- Flexible seal behind the brush roller of a robot vacuum. It stops dirt that the roller throws rearward and keeps the suction at the roller.
- Datum: the floor, and the roller's axis.
- Rib on the roller guard: front face 18 mm behind the axis, 152 mm long, from 5 mm down to 3 mm above the floor. The guard's underside is at 5 mm and begins 17 mm behind the axis.
- Roller: 20 mm radius, axis 20 mm above the floor, 1,000 rpm.
- Passes over tile joints, cables and sill edges, forward and in reverse.
- Dust, water and floor cleaner.
- 60,000 a year.

A plain strip does this job, so it is die cut from 1 mm EPDM sheet, which stands water and cleaner and needs no mould.

It is 151 mm long, half a millimetre shorter than the rib at each end, and 4.5 mm high. Its upper 2 mm are glued to the rib's front face, with the top edge against the guard's underside. The lower 2.5 mm hang free and end 0.5 mm above the floor. The lip therefore does not drag on a flat floor, and bends either way over an edge.

At 1 mm thick it fills exactly the step between rib and guard opening, so it does not stand out toward the roller. Corners of 0.5 mm radius leave no sharp tips to catch.

The part in FreeCAD (millimetres):

```python
"""Guard lip, drawn flat and centred on the origin: x runs along the roller, y up, with the floor at y = -2.75, and z from the rib toward the roller. The face at z = 0 is glued to the rib."""

import FreeCAD as App
import Part
from FreeCAD import Vector

CHAMBER_X = (-85, 75)
LIP_H = 4.5

lip_w = CHAMBER_X[1] - CHAMBER_X[0] - 9
thickness = 1

piece = Part.makeBox(lip_w, LIP_H, thickness, Vector(-lip_w / 2, -LIP_H / 2, 0))
corners = [e for e in piece.Edges if e.BoundBox.ZLength > thickness / 2]

result = piece.makeFillet(0.5, corners)
Part.show(result)
```
